A guarded indoor quadcopter needs a propeller that turns anticlockwise seen from above. Take z = 0 at the motor face on which it stands.

- Motor face 9 mm across, with a 1.5 mm shaft tip 3.3 mm high.
- Two M2 x 7 screws, 5 mm apart, heads 3.8 mm; they must enter the motor by 2.0 mm.
- Guard bore 53.2 mm, from z = -0.6 to 5.9 mm. The blades must stay within that height and clear the wall by at least 1 mm.
- Thrust 1.8 N at about 49,000 rpm with 10 mN m of torque; unloaded speed up to 76,000 rpm.
- It will strike grass, curtains and walls.
- 10,000 a year.

Diameter is capped by the guard, so I get the thrust from blade area: four blades, 50.9 mm over the tips with a chord of up to 9.2 mm. That leaves 1.15 mm to the wall.

I mould it in nylon, which bends in a strike where a stiffer plastic may snap. The sections are cambered aerofoils, thinning from 1.1 mm near the hub to 0.75 mm at the tip, with a 0.3 mm trailing edge. Pitch falls from about 25° at 10 mm radius to 13° near the tip, as the tip moves faster. At 49,000 rpm a blade pulls about 50 N on 7 mm² at the hub, 7 MPa; unloaded speed raises that to about 17 MPa.

The hub is 5 mm high, so a 7 mm screw enters the motor by 2 mm. Two pockets from below, 3.8 mm deep, core out the hub between the screw holes.

CAD program (CadQuery, mm):

```python
"""Propeller CCW."""

import math
import cadquery as cq

DRAFT = 1
SIDES = (-1, 1)
CLEAR_2 = 2.2
HUB_D, HUB_H, HUB_BORE, HUB_SCREWS, BLADES = 9, 5, 1.5, 5, 4
HUB_SCREW_ANGLE, HUB_POCKET_D, HUB_POCKET_H = 135, 2, 3.8
BLADE = [(3.2, 2.4, 4, -2.2, 1.1, 1.3), (6.2, 4.3, 4.3, -2.7, 0.8, 1.1), (9.8, 5.2, 4.35, -3.2, 0.7, 1), (13.8, 5.1, 4.35, -3.3, 1, 0.9),
         (18, 4.3, 4.2, -3, 1.8, 0.8), (22, 3.1, 4, -2.3, 2.7, 0.75), (24.2, 2.1, 3.9, -1.7, 3.1, 0.75), (25.4, 1.4, 4.2, -1.3, 3.5, 0.75)]
BLADE_CAMBER, TRAILING_EDGE_T = 0.05, 0.3
AEROFOIL = [(0, 0.7), (0.12, 0.92), (0.3, 1), (0.6, 0.96), (0.85, 0.82)]  # share of the chord, share of the greatest thickness


def polar(r, angle):
    return r * math.cos(math.radians(angle)), r * math.sin(math.radians(angle))


def taper(height):
    return height * math.tan(math.radians(DRAFT))


def turned(points):
    """A solid of revolution about z from (radius, z) corners."""
    return cq.Workplane("XZ").polyline(points).close().revolve(360, (0, 0, 0), (0, 1, 0))


def drafted_pin(d, z0, z1):
    """A round boss or core pin that is d across at z0 and grows toward z1."""
    return turned([(0, z0), (d / 2, z0), (d / 2 + taper(abs(z1 - z0)), z1), (0, z1)])


def pilot(d, mouth, floor):
    """A moulded hole that is d across half way down."""
    return drafted_pin(d - taper(abs(floor - mouth)), floor, mouth)


HUB_HOLES = [polar(s * HUB_SCREWS / 2, HUB_SCREW_ANGLE) for s in SIDES]


def camber_line(row, hand):
    """The arc along the middle of a blade section, between the centres of its two round edges."""
    r, lead, z_lead, trail, z_trail, thick = row
    front = cq.Vector(r, hand * (lead - AEROFOIL[0][1] * thick / 2), z_lead)
    back = cq.Vector(r, hand * (trail + TRAILING_EDGE_T / 2), z_trail)
    middle = (front + back) * 0.5 + cq.Vector(0, 0, BLADE_CAMBER * (front - back).Length)
    return cq.Edge.makeThreePointArc(front, middle, back)


def aerofoil(row, hand):
    arc = camber_line(row, hand)
    stations = [(u, share * row[5]) for u, share in AEROFOIL] + [(1, TRAILING_EDGE_T)]
    over, under = (
        cq.Edge.makeSpline(
            [arc.positionAt(u) + cq.Vector(s * thick / 2, 0, 0).cross(arc.tangentAt(u)) for u, thick in stations],
            parameters=[u for u, _ in stations],
        )
        for s in SIDES
    )
    nose = cq.Edge.makeTangentArc(under.startPoint(), under.tangentAt(0, mode="parameter") * -1, over.startPoint())
    tail = cq.Edge.makeTangentArc(over.endPoint(), over.tangentAt(1, mode="parameter"), under.endPoint())
    return cq.Wire.assembleEdges([nose, over, tail, under])


def blade(hand):
    return cq.Workplane(obj=cq.Solid.makeLoft([aerofoil(row, hand) for row in BLADE]))


hand = 1

prop = drafted_pin(HUB_D, HUB_H, 0)
for i in range(BLADES):
    prop = prop.union(blade(hand).rotate((0, 0, 0), (0, 0, 1), i * 360 / BLADES))

prop = prop.cut(cq.Workplane("XY").circle(HUB_BORE / 2).extrude(HUB_H))
for x, y in HUB_HOLES:
    prop = prop.cut(pilot(CLEAR_2, 0, HUB_H).translate((x, y, 0)))
for s in SIDES:
    x, y = polar(s * (HUB_SCREWS / 2 + 0.1), HUB_SCREW_ANGLE + 90)
    prop = prop.cut(pilot(HUB_POCKET_D, 0, HUB_POCKET_H).translate((x, y, 0)))

result = prop
```
